Before a motor's rotor can run at 4500 rpm it has to be balanced, and its brittle magnets can't be drilled. A separate part at the front of the magnets gives up metal instead. It also supports the end of a thin sleeve. Distances run rearward from a shoulder on the steel shaft.
- Shoulder: 36 mm across, 0.4 mm root radius.
- Seat: 33.07 mm across, straight for 3.8 mm. The part comes on from the rear, over a 32 mm hub.
- Magnets begin at 5 mm, 39.5 mm across.
- Sleeve: 39.7 mm inside; it is slid on from the rear over the magnets, ends at 2 mm, and is glued.
- Fixed parts surround it at radius 20.5.
- It must stay tight up to 120 °C, and must not draw the magnets' field.
- One a rotor, 5,000 a year.

Steel against the magnets' ends would short part of their field, so the ring is aluminium 6061-T6, turned from tube.

The bore is 33 mm on a 33.07 seat. Aluminium outgrows steel by about 0.04 mm at 120 °C, so 0.03 of the press fit is left. Cold, the hoop stress is at most 70,000 × 0.07 / 33 = 148 MPa, below yield. The bore also passes freely over the 32 mm hub.

At 5 mm wide, the ring fills the space between shoulder and magnets. Outside it is 39.5 mm, level with the magnets, which leaves a section 3.25 mm deep. The 2 mm of rim ahead of the sleeve stays bare, to be drilled for balance.

The bore's 0.5 mm chamfers clear the shoulder's root radius. The rim's rear edge is a cone, 2.2 long and 0.5 deep. It leads the sleeve up onto the rim after its blind trip over the magnets, and holds glue.

The model, in CadQuery:

```python
"""Balance ring. Passes free over the magnets' seat, and is pressed up to the collar."""

import cadquery as cq

LEAD_IN = 0.5
MAGNET_T = 3.7
GLUE = 0.05
HUB_D = 32
FRONT_RING_BORE = 33
BALANCE_T = 5
MAGNET_END_GAP = 0.2
SLEEVE_LAP = 3
ROTOR_R = HUB_D / 2 + GLUE + MAGNET_T

RING_CONE = BALANCE_T + MAGNET_END_GAP - SLEEVE_LAP  # the long lead-in on the rear of the rim, which guides the sleeve

r = FRONT_RING_BORE / 2

result = (
    cq.Workplane("XZ")
    .polyline([
        (r + LEAD_IN, 0),
        (ROTOR_R - LEAD_IN, 0),
        (ROTOR_R, LEAD_IN),
        (ROTOR_R, BALANCE_T - RING_CONE),
        (ROTOR_R - LEAD_IN, BALANCE_T),
        (r + LEAD_IN, BALANCE_T),
        (r, BALANCE_T - LEAD_IN),
        (r, LEAD_IN),
    ])
    .close()
    .revolve(360, (0, 0, 0), (0, 1, 0))
)
```
